An air gripper's cylinder is open at the rear and needs a removable end. Distances are measured forward from the body's rear face.

- Bore: 23 mm, as far as a step at 6.1 mm. There it is 22.8 mm, and it tapers to 22 mm at 6.8 mm. To lead the seal in, it widens to 23.7 mm at the rear face and at the front edge of the clip's groove, each time over 0.9 mm.
- The piston stops against this part at 6.2 mm.
- A bore circlip, 1.2 mm thick, holds it; the clip's front face is at 2.7 mm. Inside the clip's lugs a circle of 15 mm is free.
- Seal: O-ring 20 × 1.5.
- Nothing may stand out of the rear face, which bolts to a machine.
- Load: 8 bar over the bore, 332 N on the clip, plus the piston's knocks.
- The workshop must be able to draw it out from the rear with a hand tool.
- Quantity: 1,500 a year.

The piston's stop and the clip leave 6.2 − 2.7 = 3.5 mm for the disc, which must also hold a seal. I turn it from 6061-T6 bar and anodise it.

The disc is 22.92 mm across, 0.04 mm clear a side. A groove 1.9 mm wide, down to 20.6 mm, sits between two lands of 0.8 mm. It leaves 1.2 mm for the 1.5 mm cord, a squeeze of 20%. The inner edge has a 0.3 mm chamfer to enter the bore. The outer edge has none, so that the 332 N bears square on the circlip.

A disc that thin has no depth for a puller's thread. A boss of 10 mm stands 2.5 mm out through the clip and ends 0.2 mm inside the rear face. It takes an M3 thread, 3.7 mm deep, and the drill's point still leaves 1 mm of metal toward the pressure.

The model, in build123d:

```python
"""Bore plug. The face toward the piston is z = 0; the outer rim has no chamfer, so that it bears square on the circlip."""

import math
from build123d import *

M3 = (3, 0.5, 2.5)
M3_MOUTH = 3.4
POINT = 140  # drill point angle
LEAD = 0.3  # lead-in chamfer
BODY_L = 58
STROKE = 7.5
BUSH_X = 21
BUSH_L = 8
ROD_SEAL_GROOVE = 5
LIP_T = 1
PISTON_L = 9.3
ROD_SEAL_X = BUSH_X + BUSH_L
CHAMBER_X = ROD_SEAL_X + ROD_SEAL_GROOVE + LIP_T
PLUG_X = CHAMBER_X + PISTON_L + STROKE
PLUG_BORE = 23
CLIP_T = 1.2
CLIP_EDGE = 1.5
CLIP_X = BODY_L - CLIP_EDGE - CLIP_T
PLUG_D, PLUG_L = PLUG_BORE - 0.08, CLIP_X - PLUG_X
PULLER_D, PULLER_H, PULLER_THREAD, PULLER_DRILL = 10, 2.5, 3.7, 4.5  # boss with an M3 to draw the plug out by
PLUG_GROOVE_D = 20.6
PLUG_GROOVE_W = 1.9
PLUG_LAND = 0.8
BASE = (Align.CENTER, Align.CENTER, Align.MIN)


def point_length(d):
    """Length of a drill's cone."""
    return d / 2 / math.tan(math.radians(POINT / 2))


def hole(d, depth, mouth, thread=None, thread_depth=0, flat=False):
    """What a countersunk hole takes away, from z = 0 down; a thread stands at its major diameter."""
    top = thread[0] if thread else d
    steps = [(top / 2, -thread_depth), (d / 2, -thread_depth)] if thread else []
    tip = depth + (0 if flat else point_length(d))
    with BuildPart(mode=Mode.PRIVATE) as cutter:
        with BuildSketch(Plane.XZ) as half:
            Polygon((0, 0), (0, -tip), (d / 2, -depth), *steps[::-1], (top / 2, (top - mouth) / 2), (mouth / 2, 0), align=None)
        revolve(half.sketch, axis=Axis.Z)
    return cutter.part


with BuildPart() as plug:
    Cylinder(PLUG_D / 2, PLUG_L, align=BASE)
    chamfer(plug.edges().sort_by(Axis.Z)[0], LEAD)
    with BuildSketch(Plane.XY.offset(PLUG_LAND)):
        Circle(PLUG_BORE / 2)
        Circle(PLUG_GROOVE_D / 2, mode=Mode.SUBTRACT)
    extrude(amount=PLUG_GROOVE_W, mode=Mode.SUBTRACT)
    with Locations((0, 0, PLUG_L)):
        Cylinder(PULLER_D / 2, PULLER_H, align=BASE)
    chamfer(plug.edges().sort_by(Axis.Z)[-1], LEAD)
    with Locations((0, 0, PLUG_L + PULLER_H)):
        add(hole(M3[2], PULLER_DRILL, M3_MOUTH, M3, PULLER_THREAD), mode=Mode.SUBTRACT)

result = plug.part
```
